This piece, 1,500 a year, carries a robot's hand and the gears that drive it; from the wrist's centre, x runs forward along the roll axis and z along the swing axis. A flange joins at x = -310 with a Ø150 spigot 10 long and 24 M8 screws on Ø194; on the swing axis a reducer centres on Ø160 and seats at z = 96 with 16 M8 screws on Ø175, and bearing carriers centre on Ø90 with four M6 on Ø106 at z = -90 there and at z = ±90 at x = -190, while Ø20 idler axles seat at x = -103, z = ±110. The hand is 152 wide, Ø200 beyond 129 mm, and swings ±125° between rubber stops, covers close the greased gear rooms at z = ±122, roll peaks at 3,000 N m and swing at 2,200, or at 3,200 and 3,000 when their brakes stop them, and each kilogram here costs the robot's shoulder 22 N m.

Weight out here is dear, so I take A356 rather than iron, sand-cast round two cores: one forms the gap between the cheeks, the other the room for the bevel gears.

The inner faces of the cheeks stand at ±78, 2 mm clear of the hand on each side. The reducer, bearing carriers and idler axles sit in pockets open to the outside, and the spur gears run over them at ±119 to ±133, mostly under the covers. The pockets' floors are cast at ±93, which leaves a 15 mm wall; under the bearing carriers they are milled to ±90, which leaves 12 mm on the swing axis; those at x = -190 stand on the thick metal round the bevel gears' room. Under the reducer the wall grows to 18 mm, so its M8 screws find enough thread in aluminium. The brake loads them most: at its 3,000 N m each of the 16 carries 3,000 / 0.0875 / 16 = 2.1 kN across the joint. Friction holds 3,800 N m, or 2.7 kN a screw.

The crotch is hollowed where the hand swings in at both ends, and two sunk seats there take rubber bumpers. Both cheeks are milled: cover faces, Ø90 and Ø160 registers, axle seats. Registers get a 30° lead-in for O-rings. The rear face with its Ø150 register is turned.

The part in FreeCAD (millimetres):

```python
"""Wrist fork."""

import math
import FreeCAD as App
import Part
from FreeCAD import Vector


def polar(r, angle, about=(0, 0)):
    return about[0] + r * math.cos(math.radians(angle)), about[1] + r * math.sin(math.radians(angle))


def ring(r, count, first=0.0, about=(0, 0)):
    return [polar(r, first + 360 * k / count, about) for k in range(count)]


def plane(origin, x_dir, z_dir):
    x, z = Vector(*x_dir).normalize(), Vector(*z_dir).normalize()
    return App.Placement(Vector(*origin), App.Rotation(x, z.cross(x), z, "ZXY"))


def shifted(face, height, x=0.0):
    return face * App.Placement(Vector(x, 0, height), App.Rotation())


def top(z, x=0.0, y=0.0):
    """A face that looks along +Z."""
    return plane((x, y, z), (1, 0, 0), (0, 0, 1))


def under(z, x=0.0, y=0.0):
    """A face that looks along -Z; its y runs against the piece's."""
    return plane((x, y, z), (1, 0, 0), (0, 0, -1))


def front(x, y=0.0, z=0.0):
    """A face that looks along +X; its x is the piece's Y."""
    return plane((x, y, z), (0, 1, 0), (1, 0, 0))


def rear(x, y=0.0, z=0.0):
    return plane((x, y, z), (0, 1, 0), (-1, 0, 0))


def radial(r, angle, z, rise=0.0, about=(0, 0)):
    """A face that looks away from the Z axis, and up by rise degrees."""
    return plane((*polar(r, angle, about), z), (*polar(1, angle + 90), 0), (*polar(1, angle), math.tan(math.radians(rise))))


HAND_LENGTH = 230
LIMITS = {"A5": (-125, 125)}
STOCK = 3
DRAFT = 1.5
LEAD_IN = 0.5
SEAL_CONE = 1.5
MILLED_CONE_ANGLE = 30
PORT_D, PORT_PITCH = 10, 1  # oil and pressure ports: DIN 3852, M10x1
PORT_BORE = PORT_D - PORT_PITCH
PITCH = {3: 0.5, 4: 0.7, 5: 0.8, 6: 1, 8: 1.25, 10: 1.5, 12: 1.75, 16: 2, 20: 2.5, 24: 3}
TAP_DRILL = {3: 2.5, 4: 3.3, 5: 4.2, 6: 5, 8: 6.8, 10: 8.5, 12: 10.2, 16: 14, 20: 17.5, 24: 21}
A5_FLANGE_D, A5_SPIGOT_D, A5_EARS = 189, 160, 14
A5_CASE_SPOTS = ring(87.5, 16, 11.25)
A6_FLANGE_D = 198
GAUGE_REACH, GAUGE_THREAD = 18, 9  # from a gauge cartridge's head to the face with the notch; its thread's length
FORK_REAR = -310
FORK_SPIGOT, FORK_SPIGOT_LENGTH, FORK_THROAT = 150, 10, 114
FORK_SPOTS = ring(97, 24, 7.5)
SPUR_PINION_R, SPUR_IDLER_R, SPUR_WHEEL_R = 18, 69, 34  # pitch radii
IDLER_X = -SPUR_WHEEL_R - SPUR_IDLER_R
CROSS_X = IDLER_X - SPUR_IDLER_R - SPUR_PINION_R
FORK_GAP, GEAR_FLOOR, A5_SEAT, IDLER_SEAT, FORK_HALF = 78, 90, 96, 110, 122
CARTRIDGE_SPOTS = ring(53, 4, 45)
CHEEK_FRONT_R, CHEEK_REAR_R, CHEEK_RIM = 100, 87, 15
FORK_NECK = [(0, FORK_REAR - STOCK), (106, FORK_REAR - STOCK), (106, -285, 100), (88, -195), (0, -195)]
FORK_SLOT = [(-222, -125), (-136, -20, 50), (-136, 20, 50), (-222, 125), (120, 125), (120, -125)]
COVER_SPOTS = [polar(CHEEK_FRONT_R - 8.5, a) for a in range(-90, 91, 45)] + [polar(CHEEK_REAR_R - 8.5, a, (CROSS_X, 0)) for a in range(90, 271, 45)] + [
    (CROSS_X * k / 3, side * (CHEEK_FRONT_R - 8.5 - (CHEEK_FRONT_R - CHEEK_REAR_R) * k / 3)) for k in (1, 2) for side in (1, -1)]
FORK_SIDES = {"A5": top(0), "A6": under(0)}
FORK_AXIS_SEATS = {"A5": (A5_SPIGOT_D, 170, A5_SEAT), "A6": (90, 124, GEAR_FLOOR)}  # bore, and the face round it with its height
FORK_PAD, FORK_PAD_TOP = (24, 78, 5, -290), 110
A5_BUMPER = (30, 15)  # sunk in the fork's crotch, where the rim of the A6 reducer meets it
SWIVEL_HALF = 76
HAND_SWEEP = [(76, 95), (103, 122), (103, HAND_LENGTH)]  # what the fork leaves free for the hand
A5_NOTCH_R = 80
FORK_GAUGE = shifted(radial(A5_NOTCH_R, 0, -SWIVEL_HALF, -40), GAUGE_REACH)


def outline(points):
    """A wire through corners (x, y) or (x, y, radius)."""
    flat = [Vector(p[0], p[1], 0) for p in points]
    ends, arcs = [], []
    for k, p in enumerate(points):
        corner = flat[k]
        if len(p) == 2:
            ends.append((corner, corner))
            arcs.append(None)
            continue
        radius = p[2]
        back = (flat[k - 1] - corner).normalize()
        ahead = (flat[(k + 1) % len(flat)] - corner).normalize()
        half = back.getAngle(ahead) / 2
        reach = radius / math.tan(half)
        start, end = corner + back * reach, corner + ahead * reach
        middle = corner + (back + ahead).normalize() * (radius / math.sin(half) - radius)
        ends.append((start, end))
        arcs.append(Part.Arc(start, middle, end).toShape())
    edges = []
    for k, arc in enumerate(arcs):
        edges.append(Part.LineSegment(ends[k - 1][1], ends[k][0]).toShape())
        if arc:
            edges.append(arc)
    return Part.Wire(edges)


def oblong(length, width, radius, x=0.0, y=0.0, inset=0.0):
    u, v, r = length / 2 - inset, width / 2 - inset, radius - inset
    return outline([(x + u, y + v, r), (x - u, y + v, r), (x - u, y - v, r), (x + u, y - v, r)])


def cheek(inset):
    """The outline of the fork's cheeks and covers."""
    big, small = CHEEK_FRONT_R - inset, CHEEK_REAR_R - inset
    touch = 90 + math.degrees(math.asin((big - small) / -CROSS_X))
    a, b = Vector(*polar(big, -touch), 0), Vector(*polar(big, touch), 0)
    c, d = Vector(*polar(small, touch, (CROSS_X, 0)), 0), Vector(*polar(small, -touch, (CROSS_X, 0)), 0)
    return Part.Wire([
        Part.Arc(a, Vector(big, 0, 0), b).toShape(),
        Part.LineSegment(b, c).toShape(),
        Part.Arc(c, Vector(CROSS_X - small, 0, 0), d).toShape(),
        Part.LineSegment(d, a).toShape(),
    ])


def placed(shape, face):
    return shape.transformed(face.toMatrix())


def prism(wire, face, height):
    """Extrudes an outline from a face."""
    return placed(Part.Face(wire).extrude(Vector(0, 0, height)), face)


def tapered(section, face, height, taper):
    """A drafted prism on a face; section gives its outline at an inset."""
    end = section(height * math.tan(math.radians(taper))).translated(Vector(0, 0, height))
    return placed(Part.makeLoft([section(0), end], True, True), face)


def spin(points, face):
    """Revolves a section of (r, z) corners about a face's normal."""
    section = Part.Face(outline(points).rotated(Vector(0, 0, 0), Vector(1, 0, 0), 90))
    return placed(section.revolve(Vector(0, 0, 0), Vector(0, 0, 1), 360), face)


def disc(d, z0, z1, face, x=0.0, taper=0.0):
    """A round boss or hole from z0 to z1; with a taper it narrows toward z1."""
    if taper:
        shape = Part.makeCone(d / 2, d / 2 - (z1 - z0) * math.tan(math.radians(taper)), z1 - z0, Vector(x, 0, z0))
    else:
        shape = Part.makeCylinder(d / 2, z1 - z0, Vector(x, 0, z0))
    return placed(shape, face)


def drill(face, spots, d, depth):
    """Flat-bottomed holes that go down from a face."""
    return [placed(Part.makeCylinder(d / 2, depth, Vector(x, y, -depth)), face) for x, y in spots]


def tap(face, spots, d, depth):
    """Blind threads, with the tap drill two pitches deeper."""
    return drill(face, spots, d, depth) + drill(face, spots, TAP_DRILL[d], depth + 2 * PITCH[d])


def seat(face, d, depth, sealed=False):
    """A register with a lead-in, down from a machined face; sealed, if an O-ring enters it."""
    r = d / 2
    rise = SEAL_CONE if sealed else LEAD_IN
    run = SEAL_CONE / math.tan(math.radians(MILLED_CONE_ANGLE)) if sealed else LEAD_IN
    return spin([(0, -depth), (r, -depth), (r, -run), (r + rise, 0), (0, 0)], face)


def fork_body():
    cheeks = [tapered(lambda inset: cheek(inset - 2.2), face, FORK_HALF + STOCK, 1) for face in FORK_SIDES.values()]
    body = cheeks[0].fuse(cheeks[1]).fuse(spin(FORK_NECK, front(0)))
    length, width, radius, x = FORK_PAD
    body = body.fuse(tapered(lambda inset: oblong(length, width, radius, x, 0, inset), top(FORK_PAD_TOP - 18), 18, 5))  # pad for the rating plate
    # the gear rooms narrow toward their floors
    for mouth in (under(FORK_HALF + STOCK), top(-FORK_HALF - STOCK)):
        body = body.cut(tapered(lambda inset: cheek(CHEEK_RIM - 0.6 + inset), mouth, FORK_HALF - GEAR_FLOOR, 1))
    for face in FORK_SIDES.values():
        for y in (-70, 70):
            body = body.fuse(tapered(lambda inset: oblong(64, 30, 10, -109, y, inset), shifted(face, GEAR_FLOOR), 16, 5))  # over the reliefs for the hand
        body = body.fuse(disc(35, GEAR_FLOOR, IDLER_SEAT + STOCK, face, IDLER_X, DRAFT))
    body = body.fuse(disc(26, GEAR_FLOOR, GEAR_FLOOR + 14, FORK_SIDES["A6"], CHEEK_FRONT_R - CHEEK_RIM, 5))  # over the seat of the gauge cartridge
    body = body.fuse(disc(A5_FLANGE_D + 5, GEAR_FLOOR, A5_SEAT + STOCK, top(0), taper=5))
    return body.removeSplitter()


def fork_room():
    """The gap between the cheeks with its reliefs for the hand, and the room of the bevel gears."""
    room = [prism(outline(FORK_SLOT), top(-FORK_GAP), 2 * FORK_GAP)]
    for angle in [share * limit for limit in LIMITS["A5"] for share in (0.88, 1.01)]:
        room.append(spin([(0, HAND_SWEEP[0][1]), *HAND_SWEEP, (0, HAND_LENGTH)], radial(0, angle, 0)))
    room.append(disc(90 - 2 * STOCK + 2, -GEAR_FLOOR - 10, GEAR_FLOOR + 10, top(0), CROSS_X))
    room.append(spin([(0, FORK_REAR - 10), (FORK_THROAT / 2, FORK_REAR - 10), (FORK_THROAT / 2, -268), (46, -250), (46, CROSS_X - 20), (0, CROSS_X - 20)], front(0)))
    for axis, face in FORK_SIDES.items():
        room.append(disc(FORK_AXIS_SEATS[axis][0] - 2 * STOCK, 0, GEAR_FLOOR + 10, face))
    return room


fork = fork_body()
for tool in fork_room():
    fork = fork.cut(tool)
fork = fork.removeSplitter()

fork = fork.cut(disc(220, 0, STOCK, rear(FORK_REAR)))
fork = fork.cut(seat(rear(FORK_REAR), FORK_SPIGOT, FORK_SPIGOT_LENGTH + 1))
fork = fork.cut(tap(rear(FORK_REAR), FORK_SPOTS, 8, 17))
fork = fork.cut(drill(top(FORK_HALF), A5_CASE_SPOTS, A5_EARS + 2, FORK_HALF - A5_SEAT))
fork = fork.cut(tap(top(FORK_PAD_TOP, FORK_PAD[3]), [(0, -30), (0, 30)], 3, 8))

# filler and drain of the bevel gears' room
for angle in (195, 345):
    face = shifted(front(0) * radial(94, angle, -232), 3)
    fork = fork.cut(drill(face, [(0, 0)], PORT_BORE, 54) + drill(face, [(0, 0)], PORT_D, 14))

# the thread of a gauge cartridge, whose head bears on this face; the seat takes a 13 mm socket
fork = fork.cut(drill(shifted(FORK_GAUGE, 20), [(0, 0)], 20, 20))
fork = fork.cut(drill(FORK_GAUGE, [(0, 0)], TAP_DRILL[12], 22) + drill(FORK_GAUGE, [(0, 0)], 12, GAUGE_THREAD + 3))

for limit, side in zip(LIMITS["A5"], (-1, 1)):
    face = radial(-(A6_FLANGE_D / 2 + A5_BUMPER[1] + 0.5), limit - 90 * side, 0, about=polar(158, limit))
    fork = fork.cut(drill(shifted(face, A5_BUMPER[1]), [(0, 0)], A5_BUMPER[0] + 4, A5_BUMPER[1]))
    fork = fork.cut(tap(face, [(0, 0)], 8, 12))

for axis, face in FORK_SIDES.items():
    fork = fork.cut(prism(cheek(-5), shifted(face, FORK_HALF), STOCK))
    for x, (d, land, height) in ((0, FORK_AXIS_SEATS[axis]), (CROSS_X, FORK_AXIS_SEATS["A6"])):
        floor = shifted(face, height, x)
        fork = fork.cut(disc(land, 0, STOCK, floor))
        fork = fork.cut(seat(floor, d, height - FORK_GAP + 1, sealed=True))
    fork = fork.cut(tap(shifted(face, FORK_HALF), COVER_SPOTS, 5, 14))
    fork = fork.cut(tap(shifted(face, GEAR_FLOOR), ring(53, 4, 45, (CROSS_X, 0)), 6, 14))
    if axis == "A5":
        fork = fork.cut(drill(top(A5_SEAT), A5_CASE_SPOTS, 8, A5_SEAT - FORK_GAP))
    else:
        fork = fork.cut(drill(under(-GEAR_FLOOR), CARTRIDGE_SPOTS, 6, GEAR_FLOOR - FORK_GAP))
    fork = fork.cut(drill(shifted(face, IDLER_SEAT + STOCK), [(IDLER_X, 0)], 35, STOCK))
    fork = fork.cut(drill(shifted(face, IDLER_SEAT), [(IDLER_X, 0)], 20, IDLER_SEAT - FORK_GAP + 1))
    fork = fork.cut(drill(shifted(face, GEAR_FLOOR + STOCK), [(-95, -42), (-95, 42)], 8, GEAR_FLOOR + STOCK - FORK_GAP))

result = fork.removeSplitter()
Part.show(result)
```
